Strap rises to a strapping head, turns over a flanged roller and goes level into a tube. The roller needs a bracket beside it.

Datum: the strap's middle line, at the outer face of the tube's mounting flange; x runs outward.

- Flange: steel, 38 mm to each side, from 70 below to 22 above.
- Tube: 22.2 mm outside, on the strap's line, out to x = 97.
- Roller: axis at x = 128.7, 30 below the strap; 70 mm flanges. Its core has an M8 thread and ends 12.6 to one side of the strap's middle.
- A sheet guard, curved at 37 mm inside radius round the axis from 10 to 90 degrees above the outward level, needs carrying too.
- If the strap snags, 960 N pulls on each strand, down and inward.
- Dust and damp. Yearly need: 40.

A flat plate standing on edge from the flange carries the roller with no folds. Its face lies against the roller's core, 12.6 from the strap's middle, and so passes the tube with 1.5 to spare.

The worst case is a snag. Downward, 960 N x 129 mm = 124 N m acts on a section 76 high and 4.76 thick: 27 MPa. Both pulls act 15 beside the plate's middle, adding 50 MPa of sideways bending and 25 of twist. S235 carries this.

The outline follows its neighbours. From 62 below to 14 above the strap's line it stays 8 inside the flange at both edges, which leaves room for the weld. At 179 long it reaches 12 past the guard, so the guard can be welded to it along its whole curve. One 9 mm hole takes the roller's M8 screw from behind.

Laser cutting gives the finished shape, and the plate is painted with the welded inlet.

CAD program (OpenSCAD, mm):

```openscad
// Inlet plate. The flange's outer face is at x = 511.28, and x runs outward;
// y is the height above the strap's middle line, and z runs from the screw's
// side to the roller's.

$fn = 96;

T15 = 1.52;
T5 = 4.76;
CLEAR_8 = 9;
HEAD_X = [-465, 505];
INLET_ROLLER_X = 640;
INLET_PLATE = [690, -62, 14];
STRAP_ROLLER = [60, 70, 20, 16.7];
eps = 0.01;

INLET_FACE = HEAD_X[1] + T15;

end = INLET_PLATE[0];
low = INLET_PLATE[1];
top = INLET_PLATE[2];

module outline(points, radius) {
    offset(r = radius) offset(delta = -radius) polygon(points);
}

difference() {
    linear_extrude(T5)
        outline([[INLET_FACE + T5, low], [end, low], [end, top], [INLET_FACE + T5, top]], 2);

    translate([INLET_ROLLER_X, -STRAP_ROLLER[0] / 2, -eps])
        cylinder(d = CLEAR_8, h = T5 + 2 * eps);
}
```
